- Keeps mud off the outer bearings at both ends of a bicycle hub. It stands still while the part around it turns.
- Positions from the bearing's outer face, outward.
- Its seat is a groove 17.4 mm across, from 1.0 to 2.5 mm, in a metal part. The rim on the bearing side is 18.8 mm, and the seal has to stretch over it.
- The turning mouth around it is 29.5 mm across. It is smooth for 4 mm at the shorter of the two ends, and a coarse thread begins there that would cut a lip.
- The bearing's face must not be touched.
- Light drag only; grease, water and grit.
- Two per hub: 200,000 a year.

Nitrile rubber stands the grease, and compression moulding suits a small ring like this. The mould parts at the lip's outboard corner, so no flash lands on the sealing edge.

The bore is 16.7 mm, stretched 0.7 mm by the groove, so the seal grips and stays put. The bead is 1.5 mm thick and fills the groove.

The lip is 29.9 mm across as moulded, only 0.2 mm a side over the mouth, to keep drag low. Stretching the bore widens it a little more. It bends outward when fitted, toward the thread. So the web first dishes 0.7 mm toward the bearing, leaving 0.3 mm to its face, and then rises to the lip. As moulded, the lip lies 1.8 to 2.8 mm out, which leaves it room to bend within the 4 mm of smooth wall. The lip is about 0.8 mm thick.

The part in FreeCAD (millimetres):

```python
"""Dust seal. Z points outward; z = 0 is the groove's wall on the bearing side, 1 mm out from the bearing's face."""

import FreeCAD as App
import Part
from FreeCAD import Vector

MOUTH_D = 29.5
DUST_GROOVE_D = 17.4
DUST_GROOVE_W = 1.5
DUST_BEAD_D, DUST_LIP_T, DUST_LIP_RISE = 20, 1, 0.8
DUST_FOLD_D, DUST_DISH = 26, 0.7  # dished inward, so that the bent lip stays short of the mouth's thread
DUST_BORE_SQUEEZE, DUST_LIP_SQUEEZE = 0.35, 0.2  # a side; the stretched bore widens the lip further


def dust_seal_faces():
    """The inboard and the outboard face, each from bore to lip."""
    bore, bead, lip = DUST_GROOVE_D / 2 - DUST_BORE_SQUEEZE, DUST_BEAD_D / 2, MOUTH_D / 2 + DUST_LIP_SQUEEZE
    web = [(DUST_FOLD_D / 2, -DUST_DISH), (lip, DUST_LIP_RISE)]
    return ([(bore, 0), (bead, 0), *web],
            [(bore, DUST_GROOVE_W), (bead, DUST_GROOVE_W), *[(r, z + DUST_LIP_T) for r, z in web]])


inboard, outboard = dust_seal_faces()
points = [Vector(r, 0, z) for r, z in [*inboard, *reversed(outboard)]]
profile = Part.Face(Part.makePolygon([*points, points[0]]))
seal = profile.revolve(Vector(0, 0, 0), Vector(0, 0, 1), 360)

result = seal
Part.show(result)
```
